A needle valve has to be held on a curved tilt plate, and a fitter must be able to slide it lengthwise to set its tip. You design the half on the plate's side. A cap closes the other half and will follow your screw positions.

Datum: the valve's axis, at the lower end of its cylindrical body. z runs up the valve, y toward the plate.

- The body is 26.98 mm across and 48 mm long. A 28 mm cylinder with hose fittings starts above it.
- The plate's face lies at y = 28. It has clearance holes for M4 screws at (x, z) = (−1.4, 7.7) and (−1.9, 38.3), which enter at most 6 mm, and holes for 4 mm pins at (19.5, 5.3) and (26.9, 35.0). A curved slot goes right through it, 19.1 mm wide, at a mean radius of 96 mm round (0, −73); it is open from x = −25 to beyond x = 32.

Tool load is 50 N in any direction. Glue and cleaning solvent reach it. Make 30 a year.

A split clamp lets the valve slide when two screws are slack and grips it all round when they are tight. This half is a 6061-T6 block, 64 mm wide and 44 mm long, so 4 mm of the valve's body stays free. It is milled, then anodised.

The 27 mm bore is cut 0.75 mm short of the axis, so the cap can draw in. Two M4 screws at x = ±22, z = 23 pass from the plate's side. Their heads are sunk 4.5 mm, below the face on which the plate lies, and the holes keep about 6 mm of wall to the bore. A 3 mm key reaches both through the plate's slot, so the valve can be set with the plate on.

The plate's own M4 threads are blind. Their core holes end 5.5 mm from the bore, so glue cannot creep through. Two pins pressed 7 mm deep set the angle to the plate. That face is drilled, tapped and reamed in a third set-up.

The model, in OpenSCAD:

```openscad
// Valve holder. z runs along the valve, y toward the arc, which is the curved tilt plate. The valve slides in it, to set its tip.

$fn = 96;
eps = 0.01;

BOTH = [-1, 1];
// M4 screws
M = 4;
PITCH = 0.7;
CORE = 3.3;
CLEAR = 4.5;
CAP_HEAD = 7;
DOWEL_PRESS = 3.98;
DOWEL_DEPTH = 8;
LEAD_IN = 0.4;
COLLAR_FRONT = 36;
SLIT = 1.5;
TILT = 60;
VALVE_D = 27;
ARC_R = 96;
ARC_W = 42;
ARC_SLOT = 19.1;
ARC_T = 8;
ARC_SCREW_AT = 61;
ARC_DOWEL_AT = 46;
ARC_RAILS = [for (s = BOTH) ARC_R + s * (ARC_W + ARC_SLOT) / 4];
VALVE_CHAMBER = 73;
HOLDER_L = 44;
HOLDER_W = 64;
HOLDER_SCREWS = [for (s = BOTH) [s * 22, 23]];
HOLDER_FACE = COLLAR_FRONT - ARC_T;

// A point of the arc, as x and z from its centre; the angle runs from the valve's axis toward +x.
function on_arc(r, angle) = [r * sin(angle), r * cos(angle)];

// Where the arc's two holes at this angle meet the valve holder, as x and z.
function on_holder(angle) =
    [for (r = ARC_RAILS) on_arc(r, TILT - angle) - [0, VALVE_CHAMBER]];

// Puts a hole at each spot of the holder's face, with its depth along +z going into the holder.
module on_face(spots) {
    for (p = spots)
        translate([p[0], HOLDER_FACE, p[1]])
            rotate([90, 0, 0])
                children();
}

module drilled(d, depth) {
    translate([0, 0, -eps])
        cylinder(d = d, h = depth + eps);
}

// A bored or reamed seat with its lead-in.
module seat(d, depth) {
    drilled(d, depth);
    lead_r = d / 2 + LEAD_IN + eps;
    translate([0, 0, -eps])
        cylinder(r1 = lead_r, r2 = 0, h = lead_r);
}

module tapped(depth) {
    drilled(M, depth);
    drilled(CORE, depth + 2.5 * PITCH);
}

module counterbored(depth, sink) {
    drilled(CLEAR, depth);
    drilled(CAP_HEAD + 1.2, sink);
}

module holder() {
    difference() {
        translate([-HOLDER_W / 2, SLIT / 2, 0])
            cube([HOLDER_W, HOLDER_FACE - SLIT / 2, HOLDER_L]);
        translate([0, 0, -eps])
            cylinder(d = VALVE_D, h = HOLDER_L + 2 * eps, $fn = 192);
        on_face(on_holder(ARC_SCREW_AT)) tapped(7.2);
        on_face(on_holder(ARC_DOWEL_AT)) seat(DOWEL_PRESS, DOWEL_DEPTH);
        on_face(HOLDER_SCREWS) counterbored(HOLDER_FACE, 4.5);
    }
}

holder();
```
